Background: a cleaning robot has two track motors and two brush motors, which must plug into what they drive and pull out again. One part, the same for all four, passes on the torque. Yearly need: 600.

Requirements, measured from the gearhead's face:
- Motor shaft 14 mm in diameter and 35 mm long. Its key is 5 mm wide, stands 2 mm proud, and runs from 11 to 33 mm with rounded ends.
- The gearhead's pilot stands 3 mm proud.
- A fixed housing surrounds the part, with a 34 mm bore from 4 to 65 mm.
- The track's hexagon socket, 17.2 mm across flats, runs from 66 to 90 mm.
- The brush's socket has the same flats but only from 73 to 80 mm. It lies behind a 20.4 mm bore that starts at 65 mm.
- Peak torque is 36.9 N m on a track and 9.2 N m on a brush.
- It must stay on the shaft when the motor is pulled out, and may get wet.

One shape has to suit a deep socket and a short one, so the deeper-lying short one sets the length. The hexagon, 17 mm across flats, starts at 62 mm and ends at 84 mm. Its tip tapers over the last 2 mm to find the socket, and full flats still cover all of 73 to 80 mm. Its corners, 19.6 mm across, pass the 20.4 mm bore.

The body is 28 mm across, which leaves 3 mm all round in the housing. It starts at 8 mm, clear of the pilot, and stops at least 3 mm short of the driven part.

The bore is reamed to 14 mm, with a slotted keyway. At peak the key presses with 36.9 / 0.008 = 4.6 kN on 2 × 17 mm, or 136 MPa. Stainless 303 bears that, doesn't rust and turns well. Outside the keyway 4.7 mm of wall remains, enough for an M4 set screw that presses on the key and keeps the dog on the shaft.

A keyway that ends against solid metal can't be slotted cleanly: the tool has no run-out and the chip doesn't break off. This one ends at 35 mm in a 6 mm hole, drilled from outside through the middle of the keyway into the bore. The hole's middle is at 34.5 mm, which leaves the tool over 1 mm of run-out across its full width. The hole starts at 31.5 mm, beyond the key's straight flanks, which end at 30.5 mm, and stops 0.5 mm short of the bore's floor at 38 mm.

The model, in OpenSCAD:

```openscad
// Drive dog.

$fn = 96;

HEX = 17;
EDGE = 0.5;  // lead-in chamfer
MOTOR_SHAFT = 14;
MOTOR_SHAFT_L = 35;
MOTOR_KEY = 5;
MOTOR_KEY_AT = 22;
MOTOR_KEY_RISE = 2;
DOG_D = 28;
DOG_START = 8;
DOG_HEX = 62;
DOG_END = 84;
DOG_TIP_D = 16;
DOG_RELIEF_D = 6;  // cross hole in which the keyway's slotting tool runs out
DOG_RELIEF_AT = 34.5;
DOG_KEYWAY = MOTOR_SHAFT / 2 + MOTOR_KEY_RISE + 0.3;
DOG_BORE_L = MOTOR_SHAFT_L - DOG_START + 3;
DOG_SCREW = 4;
eps = 0.01;

module body() {
    r = DOG_D / 2;
    rotate_extrude()
        polygon([
            [0, DOG_START],
            [r - EDGE, DOG_START],
            [r, DOG_START + EDGE],
            [r, DOG_HEX - EDGE],
            [r - EDGE, DOG_HEX],
            [0, DOG_HEX]
        ]);
}

// Hexagon with its corners turned off at 45 degrees at the end
module hex_end() {
    length = DOG_END - DOG_HEX + eps;
    translate([0, 0, DOG_HEX - eps])
        intersection() {
            cylinder(h = length + 1, d = HEX / cos(30), $fn = 6);
            cylinder(h = length, r1 = DOG_TIP_D / 2 + length, r2 = DOG_TIP_D / 2);
        }
}

module shaft_bore() {
    translate([0, 0, DOG_START - eps]) {
        cylinder(h = DOG_BORE_L + eps, d = MOTOR_SHAFT);
        cylinder(h = EDGE + eps, r1 = MOTOR_SHAFT / 2 + EDGE + eps, r2 = MOTOR_SHAFT / 2);
    }
}

module keyway() {
    translate([0, -MOTOR_KEY / 2, 0])
        cube([DOG_KEYWAY, MOTOR_KEY, MOTOR_SHAFT_L]);
}

// Radial hole from the +x side
module cross_hole(z, d, depth) {
    translate([DOG_D / 2 + eps, 0, z])
        rotate([0, -90, 0])
            cylinder(h = depth + eps, d = d);
}

difference() {
    union() {
        body();
        hex_end();
    }
    shaft_bore();
    keyway();
    cross_hole(MOTOR_KEY_AT, DOG_SCREW, DOG_D / 2 - DOG_KEYWAY + 1.5);
    cross_hole(DOG_RELIEF_AT, DOG_RELIEF_D, (DOG_D - MOTOR_SHAFT) / 2 + 1);
}
```
